- Meters liquid propane from a refrigerator's condensing unit to its cooling coil, with no valve: 550 W / 290 kJ/kg = 1.9 g/s, from up to 20 bar down to boiling at about -10 °C.
- Datum: mouth of the unit's liquid socket; x to the front, y to the right, z up. The socket faces rearward, bore 2.5 mm, 10 mm deep.
- Upper end: a nipple, bore 2.5 mm, 16 mm long, its rear face at x = -230, y = 294, z = 1,720.
- Between them runs the foamed rear wall, x = -273 to -323, above z = 198. It cannot be opened later.
- The cold suction tube, 9.5 mm, rises in that wall at x = -298, y = 294.
- In the way below: a hot riser, 6.4 mm, at x = -103, y = 0, up to z = 50; a water tray beyond y = -35, with its rim at z = -30.
- Annual need: 2,000.

Bore and length set the flow, so the route has to use up the right length as well as join two points.

- **One copper capillary tube, 2.4 mm outside, 0.9 mm bore, about 2.5 m long.** That should pass the 1.9 g/s; the length is still to be tested on a charged circuit. The outside fits both 2.5 mm bores for brazing.
- **No joint in the foam.** The tube is one piece, and both ends are brazed where a torch can reach.
- **Against the suction tube.** The upright run touches it for about 1.5 m and is soldered to it. The cold vapour chills the liquid, so less of it flashes before the coil.
- **Detour in the bay.** A straight run to the socket would hit the hot riser. The tube therefore crosses to y = -75, drops there, 39 mm outside the tray, and turns in ahead of the riser.
- **Bends of 25 mm radius**, about ten diameters, keep the small bore from being pinched.

The part in CadQuery (millimetres):

```python
"""Capillary.

The origin is on the floor, under the middle of the cabinet's face; the axes point as in the brief.
The brief's datum, the mouth of the liquid socket, lies here at (-432, -125, 181.52).
"""

import cadquery as cq

DEPTH = 755
PLATE = 1.52
WALL = 50
CASTOR_H = 80
RAIL_H = 20
BASE = CASTOR_H + RAIL_H
FLOOR = BASE + PLATE
UNIT_X = -217
UNIT_Y = 22
UNIT_D = 430
STUB_Y = 147
LIQUID_Z = 80
COIL_X = -602
COIL_Z = 1922
TUBE_PITCH = 40
TUBE = 9.525
CAPILLARY = 2.4
CAPILLARY_WALL = 0.75
SOCKET = 8
STRAIGHT = 16
ELBOW_BEND = 16
LINE_BEND = 25
INLET_Z = COIL_Z - TUBE_PITCH / 2
LINE_X, LINE_Y = WALL / 2 - DEPTH, UNIT_Y + STUB_Y
ELBOW_END, STUB_END = COIL_X - TUBE_PITCH / 2 - STRAIGHT - ELBOW_BEND, UNIT_X - UNIT_D / 2
BESIDE = LINE_X + (TUBE + CAPILLARY) / 2  # the capillary is soldered along the suction line
CAPILLARY_PATH = [(ELBOW_END + SOCKET, LINE_Y, INLET_Z), (BESIDE, LINE_Y, INLET_Z), (BESIDE, LINE_Y, 330), (BESIDE, -200, 330),
                  *[(x, y, FLOOR + LIQUID_Z) for x, y in [(BESIDE, -200), (-480, -200), (-480, UNIT_Y - STUB_Y), (STUB_END + SOCKET, UNIT_Y - STUB_Y)]]]
points = [cq.Vector(*p) for p in CAPILLARY_PATH]
d = CAPILLARY
wall = CAPILLARY_WALL
radius = LINE_BEND

# straight runs joined by right-angle bends
edges = []
start = points[0]
for before, corner, after in zip(points, points[1:], points[2:]):
    bend_start = corner + (before - corner).normalized() * radius
    bend_end = corner + (after - corner).normalized() * radius
    edges.append(cq.Edge.makeLine(start, bend_start))
    edges.append(cq.Edge.makeTangentArc(bend_start, corner - bend_start, bend_end))
    start = bend_end
edges.append(cq.Edge.makeLine(start, points[-1]))
path = cq.Wire.assembleEdges(edges)

result = (
    cq.Workplane("ZY", origin=CAPILLARY_PATH[0])
    .circle(d / 2)
    .circle(d / 2 - wall)
    .sweep(path)
)
```
